- Two belt drives in a lab robot each run round an idler pulley at the end of a girder. This part holds the pulley and tightens the belt.
- Datum: the pulley's axis and the girder's flat face.
- The pulley turns on a shoulder screw: shoulder 5 x 10 mm, thread M4 x 8. The belt's middle is 9 mm from the face, halfway along the shoulder.
- The girder's top edge is 23 mm below the axis. Its two M4 threads are 37 mm below, 12 and 28 mm inward. The second girder is a mirror image and ends 1 mm past the axis. A leg stands against that end, 5 mm behind the face's plane, and rises past the axis.
- Adjustment: 3 mm each way along the belt.
- A carriage passes: its body 4 mm from the face and 44 mm below the axis, its belt shelf 6 mm from the face and 7 to 14 mm below the axis. Its arm crosses the face's plane level with the axis, 31 mm inward.
- Load: 370 N mm / 6.37 mm = 58 N in each belt run, plus pretension.
- 600 a year.

Both girders can use one plate if it works either way up. So it is flat, with plain slots and a thread right through, and is turned over for the second girder. It is laser cut from 6061, tapped and anodised.

The thickness follows from the belt: 9 - 10 / 2 = 4 mm puts it halfway along the shoulder. The carriage's shelf then passes with 2 mm to spare. Its body passes 44 - 43 = 1 mm below the plate's lower edge. Four millimetres is a short thread, so an M4 nut behind the plate backs it up. The girder ends well below, which leaves room for the nut. At the second girder the leg limits this room to 5 mm, of which the screw's end takes 8 - 4 = 4 mm.

Two slots, 4.5 mm wide and 6 mm between end centres, give the 3 mm each way. They lie inward of the pulley because one girder ends 1 mm past the axis.

Two runs pull with 2 x 58 = 116 N, which is 116 x 37 = 4,300 N mm at the screws. Pretension comes on top, with 2 x 37 = 74 N mm for each newton in a run. The plate widens toward them. Its sloping edge also leaves the upper corner free, where the carriage's arm passes.

The model, in FreeCAD:

```python
"""Idler plate."""

import FreeCAD as App
import Part
from FreeCAD import Vector

PULLEY_Y = 60
MOUNT_T = 4
MOUNT_Y = 23
UP = Vector(0, 0, 1)


def slot(x, y, length, width):
    """A slot along x through the plate, with length between the centres of its ends."""
    a, r = length / 2, width / 2
    edges = [
        Part.LineSegment(Vector(x - a, y - r, 0), Vector(x + a, y - r, 0)).toShape(),
        Part.Arc(Vector(x + a, y - r, 0), Vector(x + a + r, y, 0), Vector(x + a, y + r, 0)).toShape(),
        Part.LineSegment(Vector(x + a, y + r, 0), Vector(x - a, y + r, 0)).toShape(),
        Part.Arc(Vector(x - a, y + r, 0), Vector(x - a - r, y, 0), Vector(x - a, y - r, 0)).toShape(),
    ]
    return Part.Face(Part.Wire(edges)).extrude(UP * MOUNT_T)


y = MOUNT_Y - PULLEY_Y
points = [(-7, 8), (-7, -20), (3, y - 6), (38, y - 6), (38, y + 7), (7, 8)]
outline = Part.makePolygon([Vector(px, py, 0) for px, py in points + points[:1]])
plate = Part.Face(outline).extrude(UP * MOUNT_T)
plate = plate.makeFillet(3, [e for e in plate.Edges if e.BoundBox.ZLength > MOUNT_T / 2])

slots = [slot(x, y, 6, 4.5) for x in (12, 28)]  # the belt is tightened along these
hole = Part.makeCylinder(4 / 2, MOUNT_T)  # M4 for the idler's shoulder screw
for tool in slots + [hole]:
    plate = plate.cut(tool)

result = plate
Part.show(result)
```
